An underwater vehicle is lifted by a post that passes through its 20 mm plastic deck. This part lies under the deck and ties the post to two diagonal stays.

Datum: deck underside on the centreline; x port, y aft, z up.

- Post: M20 stud with a 30 mm shoulder, at y −65, nutted from below.
- Stays: forks 20 mm wide and 18 mm thick with 8.3 mm slots, on M6 bolts along y, centred at x ±24, y −185, z −22. They run down and outward at 46°.
- Deck: four M6 screws from above at x ±26, y −105 and −50, projecting 12.4 mm.
- Umbilical plug, 32 mm diameter, passes at (−10, −140).
- An M6 stud steadies a shelf below, at (0, −168.5).
- A zinc anode is wanted near the stays.
- Test load: 3530 N up at the post; each stay is estimated to hold 1900 N.
- Sea water; 30 a year.

The post pulls 120 mm behind the stays, so this is a beam in bending. The stays' upright share is 2 × 1900 × 0.723 = 2750 N. At the post's hole 51.5 mm of the 72 mm width remain, 15 mm thick: 2750 × 120 / 1931 = 171 MPa. Stainless 316 yields at about 205 MPa, so it should pass the test, but I can't make it thinner.

It is milled from one block, lug upward, with no weld in the load path. The lug is 8 mm thick for the forks' slots and hangs 34 mm below the deck. It leaves 12 mm from each bolt's centre to the edges.

The forks rise into the beam's thickness, so I cut a notch on each side behind the lug, which also makes room for a spanner on the bolts' nuts. The plug passes through a 33 mm hole. An M5 thread in the lug's front takes the anode. It is drilled and tapped right through the 8 mm, because the drill point of a blind hole with 5 mm of thread would stop only 0.14 mm short of the lug's back.

The part in build123d (millimetres):

```python
"""Lift beam."""

from functools import cache
from math import acos, radians, sin, tan
from build123d import *

UP = (0, 0, 1)
DOWN = (0, 0, -1)
AFT = (0, 1, 0)
SIDES = (-1, 1)
CUT = Mode.SUBTRACT
DECK_Z = 467
STAY_Y = -185
STAY_TOP = (24, 445)
LUG_T = 8
BEAM_T, BEAM_HALF_W, BEAM_END_Y, BEAM_SCREWS = 15, 36, -35, [(s * 26, y) for s in SIDES for y in (-105, -50)]
LIFT_Y = -65
LIFT_STUD = 20
TERMINATION_AT = (-10, -140)
TERMINATION_D = 32
SHELF_T = 3
SHELF_FRONT = -170
TIE_Y = SHELF_FRONT + SHELF_T / 2


def outline(points):
    """A face inside the points (x, y); a third number rounds that corner."""
    corners = [Vector(*p[:2]) for p in points]
    bends = []
    for k, point in enumerate(points):
        here, radius = corners[k], point[2] if len(point) > 2 else 0
        back, on = (corners[k - 1] - here).normalized(), (corners[(k + 1) % len(points)] - here).normalized()
        half = acos(max(-1, min(1, back.dot(on)))) / 2
        leg = radius / tan(half)
        bends.append([here + back * leg, here + (back + on).normalized() * (radius / sin(half) - radius), here + on * leg] if radius else [here])
    edges = []
    for bend, following in zip(bends, bends[1:] + bends[:1]):
        if len(bend) == 3:
            edges.append(Edge.make_three_point_arc(*bend))
        if (following[0] - bend[-1]).length > 1e-6:
            edges.append(Edge.make_line(bend[-1], following[0]))
    return Face(Wire(edges))


def rectangle(x0, x1, y0, y1, radius=0):
    return [(x0, y0, radius), (x1, y0, radius), (x1, y1, radius), (x0, y1, radius)]


def flipped(points, side=-1):
    return [(side * p[0], *p[1:]) for p in points]


def both_sides(half):
    return half + flipped(half)[::-1]


def at(origin, z=UP, x=None):
    return Location(Plane(origin=origin, z_dir=z, x_dir=x))


def level(points, z):
    return [(x, y, z) for x, y in points]


def pad(points, start, end, plane=Plane.XY, mode=Mode.ADD):
    extrude(plane.offset(start) * outline(points), end - start, dir=plane.z_dir, mode=mode)


def sink(mouths, way, profile):
    tool = Solid.revolve(Plane.XZ * outline([(0, 0), *profile]), 360, Axis.Z)
    add([tool.moved(at(mouth, way)) for mouth in mouths], mode=CUT)


def drill(mouths, way, diameter, depth, seat=None, point=False):
    """Plain holes; seat: a counterbore's diameter and depth; point: blind, ending in the drill's cone."""
    r = diameter / 2
    mouth = [(seat[0] / 2, 0), (seat[0] / 2, seat[1]), (r, seat[1])] if seat else [(r, 0)]
    sink(mouths, way, [*mouth, (r, depth), (0, depth + point * r * tan(radians(31)))])


@cache
def make_lift_beam():
    front, back = STAY_Y - LUG_T / 2, STAY_Y + LUG_T / 2
    with BuildPart() as p:
        pad(both_sides([(BEAM_HALF_W, front), (BEAM_HALF_W, back), (9, back, 6.2), (9, back + 14, 6.2), (BEAM_HALF_W, back + 22, 4), (BEAM_HALF_W, BEAM_END_Y, 8)]), -BEAM_T, 0)
        pad(rectangle(-BEAM_HALF_W, BEAM_HALF_W, front, back), STAY_TOP[1] - DECK_Z - 12, 0)
        drill([(s * STAY_TOP[0], front, STAY_TOP[1] - DECK_Z) for s in SIDES], AFT, 6.1, LUG_T)
        drill([(0, front, STAY_TOP[1] - DECK_Z + 3)], AFT, 5, LUG_T)  # the anode's M5 thread, right through
        drill([(*TERMINATION_AT, 0)], DOWN, TERMINATION_D + 1, BEAM_T)
        drill([(0, LIFT_Y, 0)], DOWN, LIFT_STUD + 0.5, BEAM_T)
        drill(level(BEAM_SCREWS + [(0, TIE_Y)], 0), DOWN, 6, BEAM_T)
    return p.part


result = make_lift_beam()
```
